Each driven wheel of a 220 kg robot vehicle hangs on a swinging arm, 30 mm thick, that moves between two upright side plates; design the plate. It stands in the corner between a steel floor and a steel bulkhead. Measured from that corner, a 12 mm pivot pin lies 36 mm out and 42 mm up, and a 12 mm pin that limits the travel lies 96 mm out and 42 mm up. When the wheel hits a high sill, each plate takes 0.75 kN at the outer pin and 0.45 kN at the pivot. Tyre scrub adds up to 200 N sideways. The deck is 172 mm above the floor. With two plates to a wheel and two wheels, we need 200 a year.

The plate has two straight edges to stand on and two pins to hold, so I laser cut it from 4 mm S235 and weld it to both floor and bulkhead. Joined along two edges at right angles, it resists the sideways scrub without a rib.

At the outer pin the pressure is 750 / (12 x 4) = 16 MPa, low for mild steel. I leave 10 mm of metal beyond that hole. The back edge runs 152 mm up the bulkhead for a long weld, and the top slopes down to 62 mm at the free end, where the load is local.

Welding pulls thin plates out of line, and the pins need both plates of a pair to agree. So the 12 mm holes are drilled and reamed through the pair after welding.

The model, in CadQuery:

```python
"""Swing cheek."""

import cadquery as cq

DECK_Z = 210
CHASSIS_T = 4
FLOOR_Z = 34
BULKHEAD_Y = 190
WHEEL_D = 160
SWING_PIVOT = -150
SWING_STOP = -90
PIN_D = 12

FLOOR_TOP = FLOOR_Z + CHASSIS_T
AXLE_Z = WHEEL_D / 2
CHEEK_HOLES = [(SWING_PIVOT, AXLE_Z), (SWING_STOP, AXLE_Z)]


def make_swing_cheek():
    """Two stand beside each swing arm, in the corner of floor pan and bulkhead; drawn in the vehicle's (y, z).
    The origin is on the ground under the wheel's axle, so that corner lies at (-186, 38)."""
    y0, y1, top = CHASSIS_T - BULKHEAD_Y, SWING_STOP + 16, DECK_Z - 20
    return (
        cq.Workplane("XY")
        .polyline([(y0, FLOOR_TOP), (y1, FLOOR_TOP), (y1, AXLE_Z + 20), (y0 + 12, top), (y0, top)])
        .close()
        .extrude(CHASSIS_T)
        .edges(cq.selectors.NearestToPointSelector((y1, AXLE_Z + 20, CHASSIS_T / 2)))
        .fillet(12)
        .faces(">Z")
        .workplane(origin=(0, 0, 0))
        .pushPoints(CHEEK_HOLES)
        .hole(PIN_D)
    )


result = make_swing_cheek()
```
